A ring holds the air cap on a spray gun's head. Slackened by hand, it lets the cap turn; tightened, it clamps it. Datum: the front face of the cap's flange, with positive to the rear.

- The cap is 34 mm across ahead of the datum. Its flange is 36.6 mm across.
- A 0.8 mm slip washer lies on the flange's front face.
- A wire clip round the cap, 35.1 mm outside, has its rear edge at -3.1. It must keep ring and cap together when they are off the gun.
- A soft gasket, 38 mm across, lies from 2.4 to 3.8.
- The head has a male M38 x 1 thread from 3.8 to 13.6, in aluminium, and a shoulder at 15.1 that the ring mustn't touch.
- Air pushes the cap forward with up to 400 N.
- It is undone daily with painty fingers. Make 20,000 a year.

Between washer and clip there are 2.3 mm for a lip. I make it 2 mm thick with a 34.3 mm hole: the cap passes, the clip doesn't. Under 400 N the lip's root shears at only 400/(π x 37 x 2) = 1.7 MPa.

The M38 x 1 thread engages the head over 8.1 mm, and the ring ends 0.5 mm short of the shoulder, so it always clamps the cap first. Ahead of the thread, a relief 38.2 mm across and 3.3 mm long gives the thread tool its run-out and the gasket its room.

Aluminium tube saves boring out a solid bar. Aluminium threads gall on each other, so the ring is hard anodised.

For grip, the outside bulges to 43 mm and has twenty flutes, 0.9 mm deep at the crown. They run along the axis, so one cutter mills them, and they leave 1.6 mm of wall over the relief.

The part in CadQuery (millimetres):

```python
"""Cap ring. Z runs to the rear from the ring's front face, which lies at -2.8 from the brief's datum."""

from math import hypot
import cadquery as cq

HEAD_STUD_D, HEAD_STUD_PITCH = 38, 1  # a male thread along Z
CAP_R = 17
RING_LIP = 2
RING_L = 17.4
RING_LIP_R = CAP_R + 0.15
RING_NOSE_R = 19.7
RING_BORE_D, RING_RELIEF = HEAD_STUD_D - HEAD_STUD_PITCH, (5, 8.3)  # the soft gasket lies in the relief, ahead of the thread

# a bulging, fluted grip
GRIP_R, GRIP_CROWN = 20.7, 22.1
GRIP_START, GRIP_END = 4.4, RING_L
FLUTES, FLUTE_R, FLUTE_DEPTH = 20, 5, 0.9

# The grip's outline: two slopes that meet at the crown, rounded over three quarters of their length
half, rise = (GRIP_END - GRIP_START) / 2, GRIP_CROWN - GRIP_R
middle = GRIP_START + half
radius = 0.75 * half * hypot(half, rise) / rise
arc_r = GRIP_R + rise / 4
crown_r = GRIP_CROWN - radius * (hypot(half, rise) / half - 1)

ring = (
    cq.Workplane("XZ")
    .moveTo(RING_LIP_R, 0)
    .lineTo(RING_NOSE_R, 0)
    .lineTo(RING_NOSE_R + 0.5, GRIP_START - 0.6)
    .lineTo(GRIP_R, GRIP_START)
    .lineTo(arc_r, middle - 0.75 * half)
    .threePointArc((crown_r, middle), (arc_r, middle + 0.75 * half))
    .lineTo(GRIP_R, GRIP_END)
    .lineTo(RING_BORE_D / 2, RING_L)
    .lineTo(RING_BORE_D / 2, RING_LIP)
    .lineTo(RING_LIP_R, RING_LIP)
    .close()
    .revolve(360, (0, 0), (0, 1))
    .faces("<Z")
    .edges(cq.selectors.RadiusNthSelector(-1))
    .fillet(1)
)

relief = (
    cq.Workplane("XY", origin=(0, 0, RING_RELIEF[0]))
    .circle(HEAD_STUD_D / 2 + 0.1)
    .extrude(RING_RELIEF[1] - RING_RELIEF[0])
)
thread = (
    cq.Workplane("XY", origin=(0, 0, RING_RELIEF[1]))
    .circle(HEAD_STUD_D / 2)
    .extrude(RING_L - RING_RELIEF[1] + 1)
)
flutes = (
    cq.Workplane("XY", origin=(0, 0, GRIP_START - 1))
    .polarArray(crown_r - FLUTE_DEPTH + FLUTE_R, 180 / FLUTES, 360, FLUTES)
    .circle(FLUTE_R)
    .extrude(GRIP_END - GRIP_START + 2)
)

result = ring.cut(relief).cut(thread).cut(flutes)
```
